Rain must not creep under the sheet-metal shell round our camera posts. The shell's floor is held 3.5 mm above a flat base plate, and that gap needs a seal.

Measured from the pan axis, the floor is flat out to x ±87 and y ±78 and has an opening of 92 mm in x by 122 in y, with 6 mm corners, where posts and leads come up. It is made of two halves that meet at x 0 with a 0.4 mm gap. The back half is drawn off for service and pushed on again. Thin sheet can't press hard, and its height may stray by half a millimetre. Outdoor use, sun and frost. One each for 150 robots a year.

Thin sheet and a gap that strays call for something soft. I use closed-cell EPDM sponge, 5 mm thick, cut from self-adhesive sheet. In the 3.5 mm gap it is squeezed by 30%; if the gap strays by 0.5 mm either way, the squeeze stays between 20 and 40%. Solid rubber would push the floor up instead.

The seal is one closed frame, 116 x 146 mm outside and 10 mm wide, so it has no joints of its own and passes unbroken under the seam between the shell's halves. Its inner edge lies 2 mm outside the opening, and its outer edge stays well within the flat floor. The corners follow the opening, with 8 mm radius inside and 18 outside. It is stuck to the base plate, so that it stays there when the back half is drawn off.

Pushing a half on is the weak spot. The free foam stands 1.5 mm higher than the underside of the floor, and the sheet's bare edge would catch it and tear it or roll it up. So each half goes on over a U of smooth plastic film, 0.3 mm thick, that lies on the foam, slopes from there down to the base plate and runs on to 120 mm past the shell's end. When the sheet's edge reaches the foam, the half still stands 58 mm out, which leaves 62 mm of this tail to hold. The U is 150 mm wide and 211 mm long, with a slot 120 mm wide and 46 mm deep that passes the posts, and it serves both halves. The tail is held down and back while the half slides over it, so that the sheet's edge rides on the film and presses the foam down. Once the half is home, the film is drawn out from under it by the tail, away from the seam. The film must be kept with the service tools. It is no part of the gasket, which the model below shows alone.

The part in build123d (millimetres):

```python
"""Pedestal gasket."""

import math
from functools import cache
from build123d import *

def both(v, about=0):
    return (about - v, about + v)


FOAM_T = 5
SHELL_OPENING = (46, 61)


def facing(axis, at):
    """The plane square to an axis ("+x", "-y", ...) at that coordinate, with its normal along it. Its own x and y run along +y and +z, +x and +z, or +x and +y, as far as its hand allows."""
    normal = Vector(*[(1 if axis[0] == "+" else -1) * (axis[1] == a) for a in "xyz"])
    across = {"+x": (0, 1, 0), "-x": (0, -1, 0), "+y": (-1, 0, 0), "-y": (1, 0, 0), "+z": (1, 0, 0), "-z": (1, 0, 0)}[axis]
    return Plane(origin=Vector(*[at * (axis[1] == a) for a in "xyz"]), x_dir=across, z_dir=normal)


def turn_at(a, b, c):
    """Degrees by which the way a-b-c turns left at b."""
    return math.degrees(math.atan2((b[0] - a[0]) * (c[1] - b[1]) - (b[1] - a[1]) * (c[0] - b[0]), (b[0] - a[0]) * (c[0] - b[0]) + (b[1] - a[1]) * (c[1] - b[1])))


def figure(points, plane=Plane.XY):
    """A closed sketch through (x, y) or (x, y, corner radius)."""
    if sum(turn_at(points[k - 2], points[k - 1], p) for k, p in enumerate(points)) < 0:
        points = points[::-1]
    with BuildSketch(plane) as sketch:
        Polygon(*[p[:2] for p in points], align=None)
        for x, y, r in (p for p in points if len(p) > 2 and p[2]):
            fillet(sketch.vertices().sort_by_distance((x, y, 0))[0], r)
    return sketch.sketch


def plate(xs, ys, r, plane=Plane.XY):
    return figure([(xs[0], ys[0], r), (xs[1], ys[0], r), (xs[1], ys[1], r), (xs[0], ys[1], r)], plane)


def shell_opening(z, grow=0):
    return plate(*[both(half + grow) for half in SHELL_OPENING], 6 + grow, facing("+z", z))


@cache
def make_pedestal_gasket():
    """A closed frame on the base plate, under the floors of both halves. These are pushed on over a slip film, which is then drawn out."""
    with BuildPart() as gasket:
        extrude(shell_opening(0, 12), amount=FOAM_T)
        extrude(shell_opening(0, 2), amount=FOAM_T, mode=Mode.SUBTRACT)
    return gasket.part


result = make_pedestal_gasket()
```
